Three of these springs in each cutlery handle, 600,000 a year, snap a folding tool shut and open; each lies in a 1.65 mm layer on 2.4 mm pins at (-6.5, 46) and (-0.9, 84), measured from the tool's pivot with y along the handle. The tool's tang has a round end of 6 mm radius between flats 4.2 mm from the pivot, and opens 180 degrees until its shoulder, 4 mm from the pivot, meets the spring's end with up to 300 N; the open tool must hold 0.88 N m. The handle's back runs from x = -9.5 at the pivot to -12.9 at y = 59, a knife edge lies at x = -0.35, and a 4 mm stud head at (-4, 64) slides 4 mm toward +y and must be stopped there, all in a joint that is washed often.

A leaf in the plane of the layer can be blanked complete, so I use 1.6 mm stainless 420, hardened and tempered, with 0.05 mm of side play. The pin at y = 46 is the fulcrum and the far one the anchor.

The arm is 46 mm long and 4.9 mm deep at y = 28; taken as even, 3EI/L³ gives 97 N/mm. Its nose is blanked 1.3 mm too far in. After 0.3 mm of pin play it presses with about 100 N, and with 220 N once the round end has lifted it 1.2 mm. The stress 25 mm from the nose is then about 900 MPa.

The nose has a gentle flank for the closed tool and a steep one for the open tool. It stands 4.8 mm from the pivot, clear of the flats, so it always wedges. A pocket at x = -7 clears the stud head by 1 mm, and its step at y = 70.1 stops the head after its slide.

The model, in CadQuery:

```python
"""Backspring. A leaf spring over two pins, as blanked: its arm leans PRELOAD into the tang. About 100 N/mm; 100 N at rest, 220 N and 950 MPa at full lift."""

import math
import cadquery as cq

SPRING_T = 1.6
SIDE = 9.5  # half the width at the pivot
BACK = [(-14.6, 70, 52), (-SIDE, 28, 100)]
MID_PIN = (-6.5, 46)
TAIL_PIN = (-0.9, 84)
PIN_HOLE = 2.5
FAR_STUD = (-4, 64)
STUD_HEAD_D = 4
SLIDE = 4
SHOULDER = 4  # pivot to the open stop
TRIM_PLAY = 0.05  # room at each stop for a trimmed tang; the nose takes it up
SPRING_END = TRIM_PLAY - SHOULDER
PRELOAD = 1.3  # the nose is blanked this much further in than it sits; the pins' play takes 0.3 of it
CORNER_R = 0.8
NOSE = [(-6.2, SPRING_END, 0.6), (-4.65, 0.3, 1), (-6.2, 1.75, CORNER_R)]  # a gentle flank holds the tool shut, a steep one holds it open
SPRING_ARM, SPRING_BELLY, SPRING_POCKET = -4.6, -2.7, -7  # its inner edge: along the arm, at the middle pin, beside the far stud
SPRING_STEP = FAR_STUD[1] + SLIDE + STUD_HEAD_D / 2 + 0.1  # stops the stud's head at the end of its slide
SPRING = [*NOSE, (SPRING_ARM, 28, 40), (SPRING_BELLY, 47, 15), (SPRING_POCKET, 59, 25), (SPRING_POCKET, SPRING_STEP, 2), (SPRING_BELLY, SPRING_STEP, CORNER_R),
          (SPRING_BELLY, 72.5, 2), (SPRING_POCKET, 76.7, 2.5), (5.1, 83.7, 3.3), (-3.4, 90, 3.5), *BACK, (-SIDE, -1.5, 5), (-7.7, SPRING_END, CORNER_R)]


def rounded(corners):
    """A closed line through corners, each with its radius."""
    points = [cq.Vector(x, y, 0) for x, y, _ in corners]
    line = cq.Workplane("XY")
    for i, (_, _, radius) in enumerate(corners):
        point = points[i]
        back = (points[i - 1] - point).normalized()
        ahead = (points[(i + 1) % len(points)] - point).normalized()
        half = back.getAngle(ahead) / 2
        reach = radius / math.tan(half)
        start, end = point + back * reach, point + ahead * reach
        middle = point + (back + ahead).normalized() * (radius / math.sin(half) - radius)
        line = line.lineTo(start.x, start.y) if i else line.moveTo(start.x, start.y)
        line = line.threePointArc((middle.x, middle.y), (end.x, end.y))
    return line.close()


def placed(angle, corner):
    """A corner turned about the middle pin."""
    x, y = corner[0] - MID_PIN[0], corner[1] - MID_PIN[1]
    c, s = math.cos(angle), math.sin(angle)
    return MID_PIN[0] + x * c - y * s, MID_PIN[1] + x * s + y * c, corner[2]


lean = PRELOAD / MID_PIN[1]
spring = (
    rounded([placed(lean, corner) if corner[1] < MID_PIN[1] else corner for corner in SPRING])
    .pushPoints([MID_PIN, TAIL_PIN])
    .circle(PIN_HOLE / 2)
    .extrude(SPRING_T / 2, both=True)
)

result = spring
```
